- Cushions a lithium pouch cell in a small flying toy; one pad goes under the cell and one over it.
- Cell: 14 x 20 x 8.5 mm, 4.2 g, with 1 mm rounded edges. It may swell by 0.85 mm over its life.
- Gap under the cell, down to a plastic floor: 1.1 mm. Gap over it, up to a circuit board: 1.1 mm.
- Datum: the floor's centre. The flat floor is an oval with full corners, 14.8 mm in x and 18.6 mm in y; the cell's centre lies at x = -1.2 mm.
- The lower pad must also hold the cell to the floor in 1.5 m falls. The board must lift off the upper one.
- 400,000 pads a year.

Both gaps are equal, so one pad serves above and below. It is die cut from self-adhesive foam, which needs no mould and brings its own glue.

At 1.5 mm thick it is squeezed to 1.1 mm, by 27 %, so the cell can't rattle. If the cell swells by 0.85 mm, the two gaps shrink from 2.2 to 1.35 mm in all. That leaves each pad about 0.68 mm, 45 % of its free thickness, so the foam yields instead of the pouch.

The outline is 11 x 16 mm with 0.6 mm corners. It stays on the cell's flat face, inside the rounded edges, and its corners just stay on the flat floor with the cell 1.2 mm off centre. The upper pad keeps its top liner, so the board lifts off clean.

CAD program (FreeCAD, mm):

```python
"""Cell pad, not yet squeezed. The origin is the middle of its underside; in place, both pads sit 1.2 mm to the -x side of the floor's centre."""

import FreeCAD as App
import Part
from FreeCAD import Vector

CELL_PAD, FOAM_CORNER = (11, 16, 1.5), 0.6
size = CELL_PAD

pad = Part.makeBox(size[0], size[1], size[2], Vector(-size[0] / 2, -size[1] / 2, 0))
upright = [e for e in pad.Edges if abs(e.BoundBox.ZLength - size[2]) < 0.01]
pad = pad.makeFillet(FOAM_CORNER, upright)

result = pad
Part.show(result)
```
